The small motor in our solar rover kit needs a pinion. Its plain shaft is 1.99 to 2 mm across and stands 10.5 mm out of the can; take the can's face as datum. A boss of 6 mm diameter takes up the first 1.2 mm.

The mating gear is acetal: 55 teeth, module 0.5, 20°, shifted by -0.3 module, 28.4 mm over the tips and 25.7 mm at the roots, its teeth thinned by 0.16 mm. Its face lies from 7.85 to 9.85 mm and may shift 0.5 mm either way. The centres are 16.35 mm apart, and the reduction is 5.5 to 1.

The motor gives 0.5 mN·m at about 1,750 rpm, and a child who turns a wheel can put 2.7 mN·m on the pinion. There is no grease. A child presses the pinion on with 70 N at most, and should be able to see when it is fully home. We build 50,000 kits a year.

For 5.5 to 1 against 55 teeth the pinion has 10, so few that standard teeth would be weak at the root. I shift the profile out by 0.3 module, to match the gear, which gives 6.3 mm over the tips. The roots lie at 3.6 mm diameter and clear the gear's long tips by 0.35 mm. A further 0.12 mm is taken off the base of each flank, where those tips sweep past.

It is moulded in PA6, which runs dry against acetal.

The length is 5.5 mm, from 5 to 10.5 mm on the shaft. The gear's face stays fully covered when it shifts by 0.5 mm, and the end sits flush with the shaft, which anyone can check with a flat sheet.

The bore has a 2.05 mm guide from the motor side, then a 1 mm long grip of 1.92 mm near the outer end. About 0.8 mm of wall is left under the teeth. I estimate 40 N to press it on, to be tested.

The model, in build123d:

```python
"""Pinion. Its motor end lies on z = 0, 5 mm out from the can's face, and +z points to the shaft's end."""

import math
from build123d import *

GUIDE_BORE, PRESS_BORE, BORE_CHAMFER = 2.05, 1.92, 0.3
GEAR_GRIP = 1  # length of the pinion's grip on the shaft, an estimated 40 N to press on
MODULE, PRESSURE_ANGLE = 0.5, 20
PINION_TEETH = 10
SHIFT = 0.3  # plus on the pinion, minus on the gear
PINION_ADDENDUM, GEAR_ADDENDUM, TIP_CLEARANCE = 1, 1.2, 0.5  # in modules
PINION_UNDERCUT = 0.12  # at the root of each flank, where the gear's long tips pass
TOOTH_ROOT_R = 0.3 * MODULE
PINION_L = 5.5


def tan(degrees):
    return math.tan(math.radians(degrees))


def polar(radius, degrees):
    return radius * math.cos(math.radians(degrees)), radius * math.sin(math.radians(degrees))


def hub_bore(length, grip):
    """A through bore from z = 0: lead-in, guide, and the grip just short of the chamfer at its far end."""
    guide_r, grip_r, grip_end = GUIDE_BORE / 2, PRESS_BORE / 2, length - BORE_CHAMFER
    with BuildPart() as bore:
        with BuildSketch(Plane.XZ):
            Polygon((0, 0), (guide_r + BORE_CHAMFER, 0), (guide_r, BORE_CHAMFER), (guide_r, grip_end - grip - BORE_CHAMFER), (grip_r, grip_end - grip),
                    (grip_r, grip_end), (grip_r + BORE_CHAMFER, length), (0, length), align=None)
        revolve(axis=Axis.Z)
    return bore.part


def spur_outline(teeth, shift, addendum, mate_addendum, thinning=0, undercut=0):
    """Involute teeth, the first one along +x."""
    pitch_r = MODULE * teeth / 2
    base_r = pitch_r * math.cos(math.radians(PRESSURE_ANGLE))
    root_r, tip_r = pitch_r + MODULE * (shift - mate_addendum - TIP_CLEARANCE), pitch_r + MODULE * (shift + addendum)

    def involute(r):
        angle = math.acos(min(base_r / r, 1))
        return math.degrees(math.tan(angle) - angle)

    def half_tooth(r):
        return math.degrees((math.pi / 2 + 2 * shift * tan(PRESSURE_ANGLE) - thinning / MODULE) / teeth) + involute(pitch_r) - involute(r)

    start_r = max(base_r, root_r + 2 * TOOTH_ROOT_R)
    half_root = half_tooth(root_r) - math.degrees(undercut / root_r)
    radii = [start_r + (tip_r - start_r) * k / 4 for k in range(5)]
    with BuildSketch() as outline:
        with BuildLine():
            for k in range(teeth):
                middle, step = 360 * k / teeth, 360 / teeth
                for side in (-1, 1):
                    Spline(*[polar(r, middle + side * half_tooth(r)) for r in radii])
                    Line(polar(root_r, middle + side * half_root), polar(start_r, middle + side * half_tooth(start_r)))
                CenterArc((0, 0), tip_r, middle - half_tooth(tip_r), 2 * half_tooth(tip_r))
                CenterArc((0, 0), root_r, middle + half_root, step - 2 * half_root)
        make_face()
        fillet(outline.vertices().filter_by(lambda v: math.isclose(math.hypot(v.X, v.Y), root_r, abs_tol=1e-4)), TOOTH_ROOT_R)
    return outline.sketch


with BuildPart() as pinion:
    extrude(spur_outline(PINION_TEETH, SHIFT, PINION_ADDENDUM, GEAR_ADDENDUM, undercut=PINION_UNDERCUT), PINION_L, dir=(0, 0, 1))
    add(hub_bore(PINION_L, GEAR_GRIP), mode=Mode.SUBTRACT)

result = pinion.part
```
